A swinging lift arm on our robot needs something to come down on when it is folded. Design the upright for it, one a year.

Heights are from the underside of the base frame.
- Foot: it stands against the rear face of a horizontal 25 mm square tube that occupies 0 to 25 mm. That tube has two 4.5 mm through holes, 6 mm to each side of the post's centre line, seen from the front the left one at 6.5 and the right one at 18.5 mm.
- Top: a bought rubber plug for 25 mm square tube, 8 mm thick above its seat. The arm's peg must meet the rubber at 297.5 mm.
- A 2 mm plate is fixed to the front face by two 4.5 mm holes at 230 mm, 6 mm to each side of the centre.

When the arm finds its zero the motor can press down with 50 N. A tray swings past in front, so the post itself may not stand forward of the plate.

The bought plug settles the outside: 25 mm square tube. I use 6063-T6 with a 1.5 mm wall, sawn to 297.5 - 8 = 289.5 mm and drilled.

50 N on 141 mm² of metal is 0.4 MPa, so the load does not matter here. What matters is that the bolts do not squash a thin wall. All four M4 bolts therefore pass through crush sleeves.

For that, each bolt has a 4.5 mm hole through the front wall and an 8.2 mm hole in the rear wall, where the sleeve enters. With every large hole at the rear, the front wall keeps its full bearing area against the base tube and the plate.

The foot bolts sit on a diagonal, 17 mm apart. That spaces the sleeves and stops the post from rocking either way.

The part in CadQuery (millimetres):

```python
"""Rest post. It lies along x with its middle at the origin: the foot is at x = -144.75, the top at +144.75, and the front face looks toward +y.
The heights in the constants are from the floor, 22 below the underside of the base frame."""

import cadquery as cq

SIDES = (1, -1)

TUBE, WALL = 25, 1.5  # frame tube
CLEARANCE = {3: 3.4, 4: 4.5, 5: 5.5, 6: 6.6, 8: 9}
CLEAT_SPREAD = 6
RAIL_Z = 22  # clearance under the rails
RAIL_MID = RAIL_Z + TUBE / 2
SLEEVE_D = 8  # crush sleeves, where a bolt passes through a tube
JAW_Z = 325.5
REST_CAP, REST_HEAD_FROM = 8, 244
REST_PEG_D = 12
REST_TOP = JAW_Z - REST_PEG_D / 2 - REST_CAP
REST_LENGTH = REST_TOP - RAIL_Z
REST_MID = (RAIL_Z + REST_TOP) / 2

# places of the bolts along and across the post
REST_FOOT_BOLTS = [(RAIL_MID + s * CLEAT_SPREAD - REST_MID, s * CLEAT_SPREAD) for s in SIDES]
REST_BOLTS = [(REST_HEAD_FROM + 8 - REST_MID, s * CLEAT_SPREAD) for s in SIDES]

post = (
    cq.Workplane("XY")
    .box(REST_LENGTH, TUBE, TUBE)
    .cut(cq.Workplane("XY").box(2 * REST_LENGTH, TUBE - 2 * WALL, TUBE - 2 * WALL))
)

# bolt holes through both walls
post = (
    post.copyWorkplane(cq.Workplane("XZ", origin=(0, -TUBE / 2, 0)))
    .pushPoints(REST_BOLTS + REST_FOOT_BOLTS)
    .circle(CLEARANCE[4] / 2)
    .cutBlind(-TUBE)
)

# the crush sleeves go in through the back wall
post = (
    post.copyWorkplane(cq.Workplane("XZ", origin=(0, -TUBE / 2, 0)))
    .pushPoints(REST_BOLTS + REST_FOOT_BOLTS)
    .circle((SLEEVE_D + 0.2) / 2)
    .cutBlind(-TUBE / 2)
)

result = post
```
